Seal the joint between a robot's gear case and its cover against oil. The cover carries shaft bearings, placed for a joint gap of 0.45 mm, and twelve M8 screws at full torque must stay tight.

With y to the left from the forearm's long axis and z up from its elbow axis (mm), the rim's corners and their radii are (333, 62) R36, (333, 268) R40, (150, 392) R70, (−170, 392) R168, (−170, 42) R48 and (120, 42) R300. The case's land is 22 mm wide, the cover's 27. The screws are at (322, 98), (322, 180), (319, 256), (240, 318), (132, 379), (0, 381), (−114, 333), (−159, 200), (−155, 76), (−20, 53), (110, 54) and (230, 63), and 8 mm dowels at (322, 138) and (−159, 140). 1,500 a year.

Rubber would give under full screw torque, and the cover's bearings would move with it. Oil-proof gasket paper, 0.5 mm thick, settles to the 0.45 mm gap and then creeps only a little. Short screws lose some tension even so, and a second round at full torque, a few minutes after the first, restores it.

The outline follows the rim, 1 mm in from its edge, so that no paper shows or catches outside. The band is 20 mm wide and stops 1 mm short of the case's inner edge, where loose paper could otherwise hang in the oil. Screw holes are 9 mm and dowel holes 8.5, so the sheet drops over the dowels and hangs there while the cover goes on.

It is one piece, with no joints that could leak, cut with all its holes in a single stroke of a steel-rule die.

The part in FreeCAD (millimetres):

```python
"""Gear case gasket, drawn flat: its x and y are the joint's y and z, and its thickness runs forward from z = 0."""

import math
import FreeCAD as App
import Part
from FreeCAD import Vector

PAPER_FREE = 0.5  # gasket paper
CLEARANCE = {3: 3.4, 4: 4.5, 5: 5.5, 6: 6.6, 8: 9, 10: 11, 12: 13.5, 16: 17.5}
Z = Vector(0, 0, 1)


def inset(points, by, least=3):
    """A convex, anticlockwise outline (u, v, corner radius), moved inward."""
    moved = []
    for before, here, after in zip(points[-1:] + points, points, points[1:] + points):
        p = Vector(here[0], here[1], 0)
        a = Z.cross(p - Vector(before[0], before[1], 0)).normalize()
        b = Z.cross(Vector(after[0], after[1], 0) - p).normalize()
        q = p + (a + b) * (by / (1 + a.dot(b)))
        moved.append((q.x, q.y, max(here[2] - by, least)))
    return moved


GEAR_CASE = [(333, 62, 36), (333, 268, 40), (150, 392, 70), (-170, 392, 168), (-170, 42, 48), (120, 42, 300)]
GEAR_COVER_BOLTS = [(322, 98), (322, 180), (319, 256), (240, 318), (132, 379), (0, 381), (-114, 333), (-159, 200), (-155, 76), (-20, 53), (110, 54), (230, 63)]  # M8
GEAR_COVER_DOWELS = [(322, 138), (-159, 140)]


def bends(points):
    """For each corner (u, v, radius) of a closed outline: where its arc begins, its middle, and where it ends."""
    found = []
    for before, here, after in zip(points[-1:] + points, points, points[1:] + points):
        p, radius = Vector(here[0], here[1], 0), here[2]
        a = (Vector(before[0], before[1], 0) - p).normalize()
        b = (Vector(after[0], after[1], 0) - p).normalize()
        half = math.acos(a.dot(b)) / 2
        middle = (a + b).normalize() * (radius / math.sin(half) - radius)
        found.append((p + a * (radius / math.tan(half)), p + middle, p + b * (radius / math.tan(half))))
    return found


def sketch(points):
    """A face inside straight lines and corner arcs."""
    arcs, edges = bends(points), []
    for (start, middle, end), following in zip(arcs, arcs[1:] + arcs):
        edges.append(Part.Arc(start, middle, end).toShape())
        if (following[0] - end).Length > 1e-6:
            edges.append(Part.LineSegment(end, following[0]).toShape())
    return Part.Face(Part.Wire(edges))


def slab(low, high, points):
    """An outline extruded between two levels."""
    solid = sketch(points).extrude(Z * (high - low))
    return solid.translated(Z * low)


holes = [(u, v, CLEARANCE[8]) for u, v in GEAR_COVER_BOLTS] + [(u, v, 8.5) for u, v in GEAR_COVER_DOWELS]

piece = slab(0, PAPER_FREE, inset(GEAR_CASE, 1))
piece = piece.cut(slab(-0.5, PAPER_FREE + 0.5, inset(GEAR_CASE, 21)))
piece = piece.cut([Part.makeCylinder(d / 2, PAPER_FREE + 1, Vector(u, v, -0.5)) for u, v, d in holes])

result = piece
Part.show(result)
```
